A cable chain lies in an arc around a turning robot arm and rolls back and forth as the arm swings. This part is the tray floor under its lower run.

From the arm's axis, with angles anticlockwise from the right of the track:
- The chain covers radii 380 to 505 mm. Its bend travels from 102° to 282° and bulges some 16° further.
- The chain's fixed end takes M6 screws from below at radii 388 and 497, at 91.9° and 87.4°.
- A plastic slide strip is held by M5 screws at radii 380 and 505, at 302°.
- An air and a power feed-through, both M14 × 1, sit at radius 475, 76° and radius 420, 73°.
- Brackets carry it at 127°, 180°, 232° and 284°. Upright walls are welded on at radii 359 to 362 and 527 to 530.

Chain and lines weigh under 10 kg. 40 a year.

The load is light, so the shape follows the chain's path. It is a flat ring sector from radius 359 to 530 mm, which reaches the outer faces of both walls. It runs from 69° to 305°: far enough to hold the feed-throughs at one end and the bulging bend at the other.

One laser cut from 3 mm S235 gives the outline and all the holes. Three millimetres is enough for the threads: M5 gets nearly four turns and M14 × 1 three, so the strip and the feed-throughs need no welded nuts. The four M6 holes are 6.6 mm clearance holes, as those threads are in the chain's end piece.

The sheet alone would be limp over the 58° that hang free beyond the first bracket. The walls welded along both edges turn it into a channel. It is too large for the deburring drum, so its edges are brushed.

CAD program (FreeCAD, mm):

```python
"""Ring floor."""

import math
import FreeCAD as App
import Part
from FreeCAD import Vector


def polar(r, angle):
    return (r * math.cos(math.radians(angle)), r * math.sin(math.radians(angle)))


CLEAR = {3: 3.4, 4: 4.5, 5: 5.5, 6: 6.6, 8: 9, 10: 11, 12: 13.5, 16: 17.5, 20: 22}
TWISTER = dict(r0=380, r1=505, r=100, cheek=16, bend=192, holes=(4, 8.5))
TWIST = dict(lower=12, bent=5)
TWISTER["mid"] = (TWISTER["r0"] + TWISTER["r1"]) / 2
TWIST["pitch"] = 2 * TWISTER["r"] * math.sin(math.pi / 2 / TWIST["bent"])
TWIST["step"] = 2 * math.degrees(math.asin(TWIST["pitch"] / 2 / TWISTER["mid"]))
TWISTER["fixed"] = TWISTER["bend"] - TWIST["lower"] * TWIST["step"]
RING = dict(r0=362, r1=530, t=3, lower=(69, 305), air=(475, 76), tool=(420, 73))
GLIDE = dict(end=302)
BULKHEAD = dict(m=14)


def sector(r0, r1, a0, a1, a, b):
    base = Vector(0, 0, a)
    outer = Part.makeCylinder(r1, b - a, base, Vector(0, 0, 1), a1 - a0)
    outer.rotate(Vector(0, 0, 0), Vector(0, 0, 1), a0)
    inner = Part.makeCylinder(r0, b - a + 2, base - Vector(0, 0, 1))
    return outer.cut(inner)


TWISTER_CHEEKS = ((TWISTER["r0"], 1), (TWISTER["r1"], -1))
TWISTER_ANCHOR_HOLES = [
    polar(r + inward * TWISTER["cheek"] / 2, TWISTER["fixed"] - angle)
    for r, inward in TWISTER_CHEEKS
    for angle in TWISTER["holes"]
]
GLIDE_HOLES = [polar(r, GLIDE["end"]) for r in (TWISTER["r0"], TWISTER["r1"])]
RING_BULKHEADS = [polar(*RING["air"]), polar(*RING["tool"])]
a = -RING["t"]
b = 0
holes = [(CLEAR[6], TWISTER_ANCHOR_HOLES), (5, GLIDE_HOLES), (BULKHEAD["m"], RING_BULKHEADS)]

part = sector(RING["r0"] - RING["t"], RING["r1"], *RING["lower"], a, b)
for d, spots in holes:
    for x, y in spots:
        part = part.cut(Part.makeCylinder(d / 2, b - a + 2, Vector(x, y, a - 1)))

result = part
Part.show(result)
```
